Two of these press a stack of flat busbars together from either side and hold it when a short circuit pushes outwards with up to 46 kN per metre. From mid-length and mid-height, the bars bear up to 73 mm high, and channel legs that the clamping must pass through stand from 81 to 111 mm; 14 mm spacers pass at 100 mm height, at 100, 300, 500, 700, 900 and 1,045 mm each way, and may slide 9 mm lengthwise in a fire. An earth bar is bonded to the face by M6 screws at mid-length and 980 mm each way, 50 mm above and below the middle, and must grow lengthwise; at the same three places, 94 mm above and below the middle, M6 bolts bond the channels to that plate; there is room for 246 mm of height over 2,200 mm of length, then 162 mm out to 2,316 mm, and 2,000 are needed a year.

The plate is a wide, flat clamp jaw, so bending sets its thickness. Two rows of M6 bolts at 94 mm height and 100 mm pitch, 2.5 kN each, pull 21 mm outside the bars' bearing line: 25 N/mm × 21 / (4²/6) = 197 MPa in 4 mm S355. Where the end bolts stand 65 mm apart it may reach 300 MPa. At 3 mm even the regular row would give 350 MPa, about yield.

The blank is 208 mm high, with 161 mm tails out to 2,315 mm. Bays 34 mm long and 12 mm deep let the spacers slide. The earth screws have round holes at mid-length and 12 mm slots near the ends, so the bar can grow. With 60 holes and slots and 24 bays in a flat sheet, turret punching suits it. The zinc is left unpainted for the earth bond.

The part in build123d (millimetres):

```python
"""Core side, drawn lying flat: from the middle of one face, length runs along X and height (the names in _Z) along Y."""

from build123d import *

LENGTH = 2600  # over the bar ends
PLAY = 1  # where a cut piece lies between bends
BAR_H = 150
WRAP_T = 1  # ten layers of mica tape
EDGE_MICA_T = 3
PAD_ROOM = 2
CORE_H = BAR_H + 2 * (WRAP_T + EDGE_MICA_T + PAD_ROOM)
PLATE_T, PLATE_H, PLATE_R = 4, 208, 4
LINING_L = 2200
SPACER_D = 14
FIRE_GROWTH = 9  # of each half of the shell, 650 K hotter than the core
GUARD_L = 142
GUARD_X = LENGTH / 2 - GUARD_L
CORE_L = 2 * GUARD_X - PLAY
SEAL_LIP = 3
CHANNEL_L = LINING_L + 2 * SEAL_LIP
HOLE = 6.6
PITCH = 200
ROW_X = [PITCH * i for i in range(-5, 6)]
SIDE_END_X = 1045
SIDE_BOLT_X = [-SIDE_END_X, *[x + PITCH / 2 for x in ROW_X[:-1]], SIDE_END_X]
SIDE_BOLT_Z = 100
BAY_L, BAY_Z = SPACER_D + 2 * (FIRE_GROWTH + PLAY), SIDE_BOLT_Z - SPACER_D / 2 - PLAY  # the plates clear the spacers
CLAMP_Z, CLAMP_ROW, END_CLAMPS = 94, range(-950, 951, 100), (1015, 1080)
CLAMP_X = [*CLAMP_ROW, *END_CLAMPS, *[-x for x in END_CLAMPS]]
BOND_X = (-980, 0, 980)  # here earth bar and channels are bolted to the front plate
EARTH_Z, EARTH_SLOT_L = 50, 12  # the outer earth screws lie in slots, so that the warm bar grows both ways


def both(size):
    return -size, size


with BuildPart() as side:
    with BuildSketch() as outline:
        Rectangle(LINING_L, PLATE_H)
        with Locations([(x, 0) for x in SIDE_BOLT_X]), GridLocations(0, PLATE_H, 1, 2):
            RectangleRounded(BAY_L, PLATE_H - 2 * BAY_Z, PLATE_R, mode=Mode.SUBTRACT)
        Rectangle(CORE_L, CORE_H - PLAY)
        fillet([v for v in outline.vertices() if abs(v.X) < CHANNEL_L / 2 and abs(v.Y) < CORE_H / 2], PLATE_R)
        with Locations([(x, y) for x in BOND_X if x for y in both(EARTH_Z)]):
            SlotOverall(EARTH_SLOT_L, HOLE, mode=Mode.SUBTRACT)
    extrude(amount=PLATE_T)
    with Locations([(x, y) for x in (*CLAMP_X, *BOND_X) for y in both(CLAMP_Z)], [(0, y) for y in both(EARTH_Z)]):
        Hole(HOLE / 2)

result = side.part
```
